This vessel carries 50 L of crop chemical under a spraying drone, outdoors; 200 are needed a year. Measured from the aircraft's centre, with heights above ground and the nose toward −y, it rests at 340 mm on four pads, held by M6 bolts, with washers 18 mm across under their heads, in sleeves 9 mm across and 45 mm long at x ±117, y ±305. A battery tray, 293 mm wide over its buffers, crosses above it from side to side with its underside at 438 and ramps at y ±48 that dip to 426; the body starts at 568, where 33 mm leg sockets at (±136, ±198) lean outward by 31.5 degrees. It takes a filler neck with an 85.4 mm spigot at (0, −285, 478), tilted 15 degrees forward, a downward outlet neck with a 37.4 mm spigot at (0, −90, 104), a float switch (22 mm hole) and a vent (12 mm), and it must survive a 3 g landing when full, about 1.6 kN on the pads.

A closed vessel of this shape at 200 a year suits rotational moulding: one cheap tool and no seam to leak. HDPE stands up to crop chemicals and welds to the necks. The wall is 3 mm.

A ledge at 340 mm sits on the pads, and below it a funnel runs to the outlet. The channel for the tray has its floor at 432 mm, with two beads 12 mm deeper where the ramps dip, so about 6 mm stays free under both. The upper corners are cut back along the legs' lean.

The sleeves pass through moulded tunnels, 12 mm wide at the ledge. These widen upward by 1 degree a side so that the pins forming them can be pulled. The rear pair are slots, 9 mm longer than wide, because the moulding's shrinkage varies. The ports are cut afterwards, the two for the necks 0.6 mm over their spigots.

The model, in CadQuery:

```python
"""Tank."""

import math
import cadquery as cq


def cos(degrees):
    return math.cos(math.radians(degrees))


def tan(degrees):
    return math.tan(math.radians(degrees))


SIDES = (-1, 1)
CORNERS = ((1, 1), (-1, 1), (-1, -1), (1, -1))
AXIS_Z = 600  # arm tubes above the floor
PLATE_T = 2.5
BAY_H = 58  # between the plates
BAY_Z = AXIS_Z - BAY_H / 2
BELLY_Z = BAY_Z - PLATE_T
LEG_TOP, LEG_LEAN = (136, 198), 31.5  # the legs lean out along the diagonals
CROSS_Z = 321
TANK_WALL, TANK_DRAFT, TANK_R = 3, 2, 13
SUMP_Z, LEDGE_Z, TANK_TOP = 104, 340, 538
TANK_HALF = (244, 330)
SUMP = (38, -138, -40)  # half width, front and back of the sump's floor
SUMP_BACK_RUN = 1.35  # run over rise of the funnel's back: 53 L at the filler's lip
VENT_Y, VENT_D = 177, 12  # lets the air out from behind the batteries' channel
CHANNEL_Z, CHANNEL_HALF = 432, 146  # the batteries' channel
NOTCH_HALF, NOTCH_Y, NOTCH_Z = 100, -192, 470
RIB_Y, RIB_HALF, RIB_DEPTH = (-48, 48), (196, 25), 12  # beads in the channel's floor; the tray's ramps dip into them
LEG_ROOM = 18  # leaves 5 mm between the moulding's corners and the leg sockets
NOTCH_RIB, DIMPLE_AT, DIMPLE = (24, 14, 8), (38, -232, 273), 7  # the rib's half width, depth and drop from the top; dimples in the funnel's front
BOSS_HALF, BOSS_Y = 72, -354
FILLER_AT, FILLER_TILT = (0, -285, 478), 15
TANK_BOLT_X, TANK_SEAT_Z = 117, 385
SLEEVE_HOLE = 12
SLEEVE_SLOT = 9
TUNNEL_DRAFT = 1  # these widen upward: loose pins form them, and are pulled before the tank shrinks
FILLER_BORE = 80
OUTLET_BORE, OUTLET_Y = 32, -90
FLOAT_Z, FLOAT_D = 150, 22

CROSS_Y = LEG_TOP[1] + (BELLY_Z - CROSS_Z) * tan(LEG_LEAN) * cos(45)
TANK_BOLTS = [(a * TANK_BOLT_X, b * CROSS_Y) for a, b in CORNERS]
FILLER_OUT = cq.Vector(0, -tan(FILLER_TILT), 1).normalized()
SUMP_BACK = cq.Vector(0, 1, -SUMP_BACK_RUN).normalized()
FLOAT_AT = (0, SUMP[2] + (FLOAT_Z - SUMP_Z) * SUMP_BACK_RUN, FLOAT_Z)


def fourfold(at, out):
    return sorted({((a * at[0], b * at[1], at[2]), (a * out[0], b * out[1], out[2])) for a, b in CORNERS})


def hull(walls, inset, radius):
    """The rounded body inside these planes (a point and the way out), so far under its skin."""
    core = cq.Workplane("XY").box(1400, 1400, 1400).translate((0, 0, 400))
    for at, out in walls:
        out = cq.Vector(out).normalized()
        core = core.cut(cq.Solid.makeCylinder(3000, 3000, cq.Vector(at) - out * radius, out))
    shells = core.solids().shell(radius - inset).val().Shells()
    outer = max(shells, key=lambda shell: shell.Area())
    return cq.Workplane(obj=cq.Solid.makeSolid(outer))


def new_edges(body, *before):
    """The body's edges that lie on none of the edges of the shapes it was made from."""
    old = [edge for shape in before for edge in shape.edges().vals()]
    return cq.Compound.makeCompound(body.edges().vals()).cut(*old).Edges()


def tank_tunnels(inset, past):
    """The four bolts' ways, so much wider and so far past each end."""
    d = SLEEVE_HOLE + 2 * inset - 2 * past * tan(TUNNEL_DRAFT)
    return (
        cq.Workplane("XY", origin=(0, 0, LEDGE_Z - past))
        .pushPoints(TANK_BOLTS[:2])
        .slot2D(SLEEVE_SLOT + d, d, 90)
        .pushPoints(TANK_BOLTS[2:])
        .circle(d / 2)
        .extrude(TANK_SEAT_Z - LEDGE_Z + 2 * past, taper=-TUNNEL_DRAFT)
    )


def tank_body(inset):
    """The tank's skin, or with the wall as inset its room."""
    d, level = tan(TANK_DRAFT), lambda z, up: ((0, 0, z), (0, 0, up))
    corner = (LEG_TOP[0] - LEG_ROOM, LEG_TOP[1] - LEG_ROOM, BELLY_Z), (1, 1, math.sqrt(2) * tan(LEG_LEAN))
    shoulders = [level(LEDGE_Z, -1), level(TANK_TOP, 1), *fourfold((TANK_HALF[0], 0, LEDGE_Z), (1, 0, d)), *fourfold((TANK_HALF[0] - 4, 0, CHANNEL_Z + 20), (1, 0, tan(7))),
                 *fourfold((0, TANK_HALF[1], LEDGE_Z), (0, 1, d)), *fourfold((0, TANK_HALF[1], TANK_SEAT_Z), (0, 1, 0.82)), *fourfold(*corner)]
    funnel = [level(SUMP_Z, -1), level(LEDGE_Z + 36, 1), *fourfold((SUMP[0], 0, SUMP_Z), (1, 0, -0.82)), *fourfold((TANK_HALF[0] - 10, 0, LEDGE_Z), (1, 0, 0)),
              ((0, SUMP[1], SUMP_Z), (0, -1, -0.6)), ((0, SUMP[2], SUMP_Z), SUMP_BACK), *fourfold((0, CROSS_Y, LEDGE_Z), (0, 1, 0)), *fourfold((202, 254, LEDGE_Z), (1, 1, -0.2))]
    channel = [level(CHANNEL_Z, -1), level(700, 1), *fourfold((400, 0, 0), (1, 0, 0)), *fourfold((0, CHANNEL_HALF, CHANNEL_Z), (0, 1, -d))]
    notch = [level(NOTCH_Z, -1), level(700, 1), *fourfold((NOTCH_HALF, 0, NOTCH_Z), (1, 0, -d)), ((0, NOTCH_Y, NOTCH_Z), (0, 1, -d)), ((0, -500, 0), (0, -1, 0))]
    boss = [level(LEDGE_Z + 17, -1), (FILLER_AT, FILLER_OUT), *fourfold((BOSS_HALF, 0, LEDGE_Z), (1, 0, d)), ((0, BOSS_Y, LEDGE_Z), (0, -1, d)), ((0, NOTCH_Y - 24, NOTCH_Z), (0, 1, d))]
    seats = [[level(TANK_SEAT_Z, -1), level(700, 1), *(((x + side * 18, 0, TANK_SEAT_Z), (side, 0, -d)) for side in SIDES),
              ((0, y - b * 18, TANK_SEAT_Z), (0, -b, -d)), ((0, b * 500, 0), (0, b, 0))] for (x, y), (_, b) in zip(TANK_BOLTS, CORNERS)]
    ribs = [[level(CHANNEL_Z - RIB_DEPTH, -1), level(CHANNEL_Z + 40, 1), *fourfold((RIB_HALF[0], 0, CHANNEL_Z), (1, 0, -0.3)),
             *(((0, y + side * RIB_HALF[1], CHANNEL_Z), (0, side, -0.3)) for side in SIDES)] for y in RIB_Y]
    rib = [level(NOTCH_Z - 30, -1), level(TANK_TOP - NOTCH_RIB[2], 1), *fourfold((NOTCH_RIB[0], 0, NOTCH_Z), (1, 0, d)), ((0, NOTCH_Y - NOTCH_RIB[1], NOTCH_Z), (0, -1, d)), ((0, NOTCH_Y + 24, 0), (0, 1, 0))]
    x, y, z = DIMPLE_AT
    dimples = [[level(z, 1), level(z - 80, -1), ((0, y, z), (0, 1, d)), ((0, -500, 0), (0, -1, 0)), *(((a * x + side * DIMPLE, 0, z), (side, 0, d)) for side in SIDES)] for a in SIDES]

    tank = hull(shoulders, inset, TANK_R)
    for walls, radius, blend, adds in ((funnel, 18, 5, True), (channel, 6, 8, False), (notch, 12, 7, False), (rib, 7, 2, True), (boss, 14, 3, True),
                                       *((recess, 7, 6, False) for recess in seats + ribs), *((dimple, 5, 4, False) for dimple in dimples)):
        inward = inset if adds else -inset
        tool = hull(walls, inward, radius)
        body = tank.union(tool) if adds else tank.cut(tool)
        tank = body.newObject(new_edges(body, tank, tool)).fillet(blend + inward)

    tunnels = tank_tunnels(inset, 1)
    body = tank.cut(tunnels)
    if inset:
        body = body.newObject(new_edges(body, tank, tunnels)).fillet(1.7)
    return body


# where each port is, its way out and its diameter
TANK_PORTS = [
    (FILLER_AT, FILLER_OUT, FILLER_BORE + 6),
    ((0, OUTLET_Y, SUMP_Z), (0, 0, -1), OUTLET_BORE + 6),
    (FLOAT_AT, SUMP_BACK, FLOAT_D),
    ((0, VENT_Y, TANK_TOP), (0, 0, 1), VENT_D),
]

skin, room = tank_body(0), tank_body(TANK_WALL)
tank = skin.cut(room)
for at, out, d in TANK_PORTS:
    out = cq.Vector(out)
    tank = tank.cut(cq.Solid.makeCylinder(d / 2, TANK_WALL + 2, cq.Vector(at) + out, out * -1))

result = tank
```
